Where a robot's shoulder turns on the piece below it, a 1.0 mm gap runs all round. I want it closed against dust and glue drips without adding drag.

From the fixed face: a round register of 108 mm diameter stands up 0.6 mm in the middle. Opposite, 1.0 mm away, is the turning shell's lip, from 115.4 to 122 mm in diameter. Nothing may stand out beyond 122 mm. The joint turns at up to 96° a second, either way, in any attitude, and carries no load through this gap. Behind the gap sits a reducer with seals of its own. No grease, 0 to 40 °C. 240 pieces a year.

At 96° a second the rim slides at 0.1 m/s, dry, so I choose PTFE: it needs no grease, and glue hardly sticks to it.

The ring is 0.8 mm thick in a 1.0 mm gap. The 0.2 mm left over means that it is never squeezed and adds almost no friction. It hides the gap and keeps out drips and coarse dust, but it is no pressure seal. Dust finer than 0.2 mm can drift past it, so the gap isn't fully closed against dust as you asked. What gets in stops at the reducer's own seals; to keep it out of the gap as well would take a lip that rubs, and so drags.

Its bore is 108.4 mm, 0.2 mm clear of the register all round, which keeps it central. The outside is 121 mm, so it lies 2.8 mm deep under the turning lip and stays inside the shell's outline. It is a plain flat ring, cut from sheet by a plotter's knife, with no tool to pay for. It mustn't be cut by laser: at that heat PTFE gives off poisonous fumes.

The model, in CadQuery:

```python
"""Shoulder seam ring."""

import cadquery as cq

SEAM_RING = 0.8

r = 61
socket = 108
branch_r = r - 0.5


def make_ring(bore, outside, high):
    return cq.Workplane("XY").circle(outside / 2).circle(bore / 2).extrude(high)


def seam_ring():
    """PTFE, between the two shells of a seam."""
    return make_ring(socket + 0.4, 2 * branch_r, SEAM_RING)


result = seam_ring()
```
